This is the base of a 168 kg welding robot on a dusty shop floor. Datum: vertical axis and floor, x forward, mm. 400 a year.
- Floor plate: four M12 on a 250 square.
- Joint reducer: fixed face Ø150 at height 104, nine M10 on Ø120, Ø8 dowel at x −60. Its turning case ends at 110. Old grease leaves at radius 60, 100° from x.
- Turret: underside at 154; its stop dog sweeps to radius 130 and down to 101.
- Stop block 40 × 72 × 15, corners R10: centre x −108, top at 98, two M10 at y ±25. A runaway pushes it sideways with about 70 kN.
- Cable tube Ø45 from below: flange Ø74 at 80, four M5 on Ø62.
- Wiring room behind: connector plate 176 × 108 at x −231, six M5; hood above, four M5; harness clamp at x −152, M5 at y ±31.
- Peak torques: 1,500 N m tipping, 1,225 N m turning.

Everything bolts to one body with a drum and a wiring room, so I cast it in grey iron in sand; weight does no harm here, and iron damps.

The dog needs radius 130, so the well is 133 and the drum Ø284. Below the floor the wall is 11 mm thick. Tipping stresses that full ring by only about 2.4 MPa, so the cable opening at the back is affordable. A 16 mm floor at 82 to 98 carries the reducer's raised seat, with a 5 mm deep recess to centre it.

The stop block sits in a pocket 15 mm deep. Its end takes 70,000 / (40 × 15) = 117 MPa in compression, which iron bears well, and the screws are spared the shear. A boss thickens the floor below.

The foot is 282 mm square and 21 mm thick at its corners. It stands on four pads there, 3 mm proud, so on the foot's underside only they are milled and must lie flat. Grease runs through a drilling in the floor to a plug in the drum's side.

CAD program (CadQuery, mm):

```python
"""Base."""

import math
import cadquery as cq

X, Y, Z = cq.Vector(1, 0, 0), cq.Vector(0, 1, 0), cq.Vector(0, 0, 1)
PITCH = {3: 0.5, 4: 0.7, 5: 0.8, 6: 1, 8: 1.25, 10: 1.5, 12: 1.75}  # metric coarse
CLEAR = {3: 3.4, 4: 4.5, 5: 5.5, 6: 6.6, 8: 9, 10: 11, 12: 14}  # clearance holes
STOCK = 3  # machining stock on cast faces
JIG_POINT = 0.3  # cone of the drill press's 118 degree drills, in diameters


def polar(r, angle):
    return r * math.cos(math.radians(angle)), r * math.sin(math.radians(angle))


def ring(pcd, count, start=0):
    return [polar(pcd / 2, start + 360 * k / count) for k in range(count)]


def grid(xs, ys):
    return [(x, y) for x in xs for y in ys]


def seat(way, x=0, y=0, z=0):
    """A face that looks along way."""
    return cq.Plane(origin=(x, y, z), xDir=Y if abs(way.x) > 0.99 else X, normal=way)


def radial(r, angle, z):
    """A place on a drum about z, looking outward."""
    return cq.Plane(origin=(*polar(r, angle), z), xDir=Z, normal=(*polar(1, angle), 0))


J1_OUT_D = 150
CORD = 2.5
SQUEEZED = 0.8 * CORD  # depth of every O-ring's groove or recess
TUBE_RECESS = 52
J1_RECESS = 75
PORT_RECESS = 13
J1_SEAL = (45, 55, 7)
FOOT_W, FOOT_T, FOOT_R, FOOT_PAD, FOOT_RELIEF = 282, 21, 14, 62, 3
ANCHOR_PITCH = 250
DRUM_R, DRUM_WALL, WELL_R = 142, 11, 133
RING_R, RING_Z, RING_TOP, BASE_H = 166, 134, 150, 152
DECK_Z = (82, 98)  # the floor that carries the J1 reducer
J1_SEAT_Z, J1_UNDER_Z, UNDER_CUT = 104, 80, 158
BOX_X, BOX_W, BOX_Z, BOX_WALL, BOX_ROOF_X = -231, 176, (19, 127), 16, -176
LINTEL = (12, 8)  # width and height of the bar on which connector plate and hood meet
BASE_UNDER, BOX_REAR, BOX_TOP = seat(-Z, z=J1_UNDER_Z), seat(-X, x=BOX_X, z=sum(BOX_Z) / 2), seat(Z, z=BOX_Z[1])
BOX_FLOOR_Z, HARNESS_X, HARNESS_SLEEVE = BOX_Z[0] + 8, -152, (32, 37, 24)  # the harness is clamped here, and twists from here to the turret
HARNESS_D = HARNESS_SLEEVE[1] - 1
SADDLE_FOOT = 11
HARNESS_SPOTS = grid((0,), (-(HARNESS_D + 4) / 2 - SADDLE_FOOT, (HARNESS_D + 4) / 2 + SADDLE_FOOT))
BASE_BOND = (-203, 50)  # earth screw
J1_OUT_SPOTS, J1_DOWEL_SPOT = ring(120, 9), [(-60, 0)]
PLATE_SPOTS = grid((-80, 80), (-42, 0, 42))
HOOD_SPOTS = grid((-216, -188), (-77.5, 77.5))
J1_TUBE_SPOTS = ring(62, 4, 45)
RING_SPOTS = [p for p in ring(310, 12, 15) if p[0] > -140]
J1_PILOT_H = 5
DRAIN_SPOTS = [polar(108, hand * angle) for angle in (22, 68, 114, 150) for hand in (-1, 1)]
J1_PORT_R, J1_PORT_ANGLE = 60, 100  # old grease leaves under the J1 reducer, and runs through the floor to a plug in the drum
J1_PORT = polar(J1_PORT_R, J1_PORT_ANGLE)
J1_ZERO_ANGLE = 130
STOP_X, STOP_L, STOP_CORNER, STOP_T, STOP_Z, STOP_PLAY = (88, 128), 72, 10, 15, DECK_Z[1], 0.05  # the block's plate, and the height of its top
STOP_BOSS_Z = 74
STOP_SPOTS = grid((-sum(STOP_X) / 2,), (-25, 25))


def outline(points):
    """A closed profile in the side view, along points (x, z) or (x, z, corner radius)."""
    spots = [cq.Vector(*p[:2]) for p in points]
    profile = cq.Workplane("XZ").moveTo(*points[0][:2])
    for k in range(1, len(points)):
        p = spots[k]
        if len(points[k]) < 3:
            profile = profile.lineTo(p.x, p.y)
            continue
        a, b, r = (spots[k - 1] - p).normalized(), (spots[(k + 1) % len(spots)] - p).normalized(), points[k][2]
        half = math.acos(a.dot(b)) / 2
        first, last = p + a * (r / math.tan(half)), p + b * (r / math.tan(half))
        middle = p + (a + b).normalized() * (r / math.sin(half) - r)
        profile = profile.lineTo(first.x, first.y).threePointArc((middle.x, middle.y), (last.x, last.y))
    return profile.close()


def spin(points):
    """Revolves points (r, height[, corner radius]) about z."""
    return outline(points).revolve(360, (0, 0, 0), (0, 1, 0))


def drill(body, face, spots, steps, point=0.18):
    """Drills blind holes with steps (diameter, depth), the widest first. point: depth of the drill's cone, in diameters."""
    points, top = [(0, 1)], -1
    for d, depth in steps:
        points += [(d / 2, -top), (d / 2, -depth)]
        top = depth
    tool = spin([*points, (0, -top - point * steps[-1][0])]).val()
    return body.cut(cq.Workplane(face).pushPoints(spots).eachpoint(lambda loc: tool.moved(loc), True))


def tap(body, face, spots, m, depth):
    return drill(body, face, spots, [(m, depth), (m - PITCH[m], depth + 2.5 * PITCH[m])])


def tapped(body, face, spots, m, engaged):
    """Blind threads for screws that go in by engaged."""
    return tap(body, face, spots, m, engaged + 2 * PITCH[m])


def bore(body, face, steps, chamfer=0.8):
    """Steps (diameter, depth) below a face, the widest first, with lead-in chamfers on the first and on each later one that goes at least 5 deeper than the one before."""
    points, top, c = [(0, 0.01), (steps[0][0] / 2 + chamfer, 0.01)], 0, chamfer
    for k, (d, depth) in enumerate(steps):
        if k == 0 or depth - top >= 5:
            points += [(d / 2 + c, -top), (d / 2, -top - c), (d / 2, -depth)]
        else:
            points += [(d / 2, -top), (d / 2, -depth)]
        top = depth
    tool = spin([*points, (0, -top)]).val().moved(cq.Location(face))
    return body.cut(cq.Workplane(obj=tool))


def base_casting():
    inner, under = DRUM_R - DRUM_WALL, J1_UNDER_Z - STOCK
    base = spin([(0, FOOT_RELIEF), (DRUM_R + 9, FOOT_RELIEF), (DRUM_R + 9, FOOT_T), (DRUM_R, FOOT_T, 8), (DRUM_R, RING_Z, 8), (RING_R, RING_Z, 5), (RING_R, RING_TOP, 4),
                 (DRUM_R - 1, RING_TOP), (DRUM_R - 2, BASE_H + STOCK), (0, BASE_H + STOCK)])
    base = base.cut(cq.Workplane("XY").rect(2 * FOOT_W, 2 * FOOT_W).rect(FOOT_W, FOOT_W).extrude(2 * FOOT_T))
    base = base.union(cq.Workplane("XY", origin=(0, 0, FOOT_RELIEF)).rect(FOOT_W, FOOT_W).extrude(FOOT_T - FOOT_RELIEF).edges("|Z").fillet(FOOT_R))
    # a pad under each corner
    foot_pad = cq.Workplane("XY", origin=(0, 0, -STOCK)).rect(FOOT_PAD, FOOT_PAD).extrude(STOCK + FOOT_RELIEF).edges("|Z").fillet(FOOT_R)
    reach = (FOOT_W - FOOT_PAD) / 2
    for x, y in grid((-reach, reach), (-reach, reach)):
        base = base.union(foot_pad.translate((x, y, 0)))
    base = base.union(
        cq.Workplane("XY", origin=(BOX_X - STOCK, 0, BOX_Z[0]))
        .box(STOCK - BOX_X - 100, BOX_W, BOX_Z[1] - BOX_Z[0] + STOCK, centered=(False, True, False))
        .edges("|X").fillet(3)
    )
    # the rooms above and below the reducer's floor
    base = base.cut(spin([(0, J1_SEAT_Z + STOCK), (J1_OUT_D / 2 - STOCK, J1_SEAT_Z + STOCK), (J1_OUT_D / 2 - STOCK + 0.5, J1_SEAT_Z + J1_PILOT_H + STOCK), (82, J1_SEAT_Z + J1_PILOT_H + STOCK),
                          (84, DECK_Z[1], 5), (WELL_R, DECK_Z[1], 4), (WELL_R + 1.5, BASE_H + 10), (0, BASE_H + 10)]))
    base = base.cut(spin([(0, -10), (inner, -10), (inner - 3, DECK_Z[0], 8), (78, DECK_Z[0], 2), (76, under), (0, under)]))
    # boss under the stop
    base = base.union(
        cq.Workplane("XY", origin=(-inner - 3, 0, STOP_BOSS_Z))
        .box(inner + 3 - 52, STOP_L + 20, DECK_Z[0] + 1 - STOP_BOSS_Z, centered=(False, True, False))
        .edges("|Z").fillet(8)
    )
    # the inside of the rear box, and its way into the drum
    room = BOX_W / 2 - BOX_WALL
    base = base.cut(outline([(BOX_X - 10, BOX_FLOOR_Z), (-90, BOX_FLOOR_Z), (-90, STOP_BOSS_Z), (-DRUM_R - 4, STOP_BOSS_Z, 6), (-DRUM_R - 4, BOX_Z[1] - 10, 6), (BOX_ROOF_X, BOX_Z[1] - 10, 3),
                             (BOX_ROOF_X, BOX_Z[1] + 10), (BOX_X - 10, BOX_Z[1] + 10)]).extrude(room, both=True))
    return base.union(outline([(BOX_X - STOCK, BOX_Z[1] - LINTEL[1]), (BOX_X + LINTEL[0], BOX_Z[1] - LINTEL[1], 3), (BOX_X + LINTEL[0], BOX_Z[1] + STOCK),
                               (BOX_X - STOCK, BOX_Z[1] + STOCK)]).extrude(room + 1, both=True))


base = base_casting()

# mill the stock off the cast faces
base = base.cut(cq.Workplane(seat(-Z)).rect(2 * FOOT_W, 2 * FOOT_W).extrude(STOCK + 2))
base = base.cut(cq.Workplane(seat(Z, z=BASE_H)).circle(RING_R).extrude(STOCK + 2))
base = base.cut(cq.Workplane(seat(Z, z=J1_SEAT_Z + J1_PILOT_H)).circle(90).extrude(STOCK + 2))
base = base.cut(cq.Workplane(BASE_UNDER).circle(UNDER_CUT / 2).extrude(J1_UNDER_Z - STOP_BOSS_Z))
base = base.cut(
    cq.Workplane("XY", origin=(-sum(STOP_X) / 2, 0, STOP_Z - STOP_T))
    .rect(STOP_X[1] - STOP_X[0] + 2 * STOP_PLAY, STOP_L + 2 * STOP_PLAY)
    .extrude(STOP_T + STOCK)
    .edges("|Z").fillet(STOP_CORNER + STOP_PLAY)
)
base = base.cut(cq.Workplane(BOX_REAR).rect(2 * BOX_W, 2 * BOX_W).extrude(STOCK + 2))
base = base.cut(
    cq.Workplane("XY", origin=(BOX_X - 10, 0, BOX_Z[1]))
    .box(-100 - BOX_X + 10, BOX_W + 4, STOCK + 2, centered=(False, True, False))
    .cut(cq.Workplane("XY", origin=(0, 0, BOX_Z[1] - 1)).circle(RING_R + 1).extrude(STOCK + 4))
)

base = bore(base, seat(Z, z=J1_SEAT_Z + J1_PILOT_H), [(J1_OUT_D, J1_PILOT_H), (J1_RECESS, J1_PILOT_H + SQUEEZED)])
base = bore(base, BASE_UNDER, [(TUBE_RECESS, SQUEEZED), (J1_SEAL[0] + 0.2, J1_SEAT_Z - J1_UNDER_Z)])
base = bore(base, seat(Z, *J1_PORT, J1_SEAT_Z), [(PORT_RECESS, SQUEEZED)], 0.3)

# through holes
base = (
    base.copyWorkplane(cq.Workplane(seat(Z, z=FOOT_T)))
    .pushPoints(grid(*[(-ANCHOR_PITCH / 2, ANCHOR_PITCH / 2)] * 2)).cboreHole(CLEAR[12], 20, 1)
    .copyWorkplane(cq.Workplane(seat(Z, z=DECK_Z[1])))
    .pushPoints(DRAIN_SPOTS).hole(8)
    .copyWorkplane(cq.Workplane(BASE_UNDER))
    .pushPoints(J1_OUT_SPOTS).hole(CLEAR[10])
    .copyWorkplane(cq.Workplane(seat(-Z, z=STOP_BOSS_Z)))
    .pushPoints(STOP_SPOTS).cboreHole(CLEAR[10], 18, 1)
    .copyWorkplane(cq.Workplane(seat(-Z, x=HARNESS_X, z=BOX_Z[0])))
    .pushPoints(HARNESS_SPOTS).hole(CLEAR[5], BOX_FLOOR_Z - BOX_Z[0] + 1)
    .copyWorkplane(cq.Workplane(seat(-Z, *BASE_BOND, BOX_Z[0])))
    .pushPoints([(0, 0)]).hole(6, BOX_FLOOR_Z - BOX_Z[0] + 1)
    .copyWorkplane(cq.Workplane(seat(Z, z=J1_SEAT_Z)))
    .pushPoints([J1_PORT]).hole(6, J1_SEAT_Z - sum(DECK_Z) / 2 + 1)
)

# blind holes
base = tapped(base, BASE_UNDER, J1_TUBE_SPOTS, 5, 7)
base = drill(base, seat(Z, z=J1_SEAT_Z), J1_DOWEL_SPOT, [(8, 10 + 1)])
base = tap(base, seat(Z, z=RING_TOP), RING_SPOTS, 6, 9)
base = tapped(base, BOX_REAR, PLATE_SPOTS, 5, 9)
base = tapped(base, BOX_TOP, HOOD_SPOTS, 5, 8)
base = drill(base, radial(DRUM_R, J1_PORT_ANGLE, sum(DECK_Z) / 2), [(0, 0)], [(10, 10), (9, DRUM_R - J1_PORT_R + 3)], JIG_POINT)
# Each joint has one on both sides of its seam; at the joint's zero they line up, and take the two pins of a setting gauge.
base = drill(base, radial(RING_R, J1_ZERO_ANGLE, (RING_Z + RING_TOP) / 2), [(0, 0)], [(3, 2.5)], JIG_POINT)

result = base
```
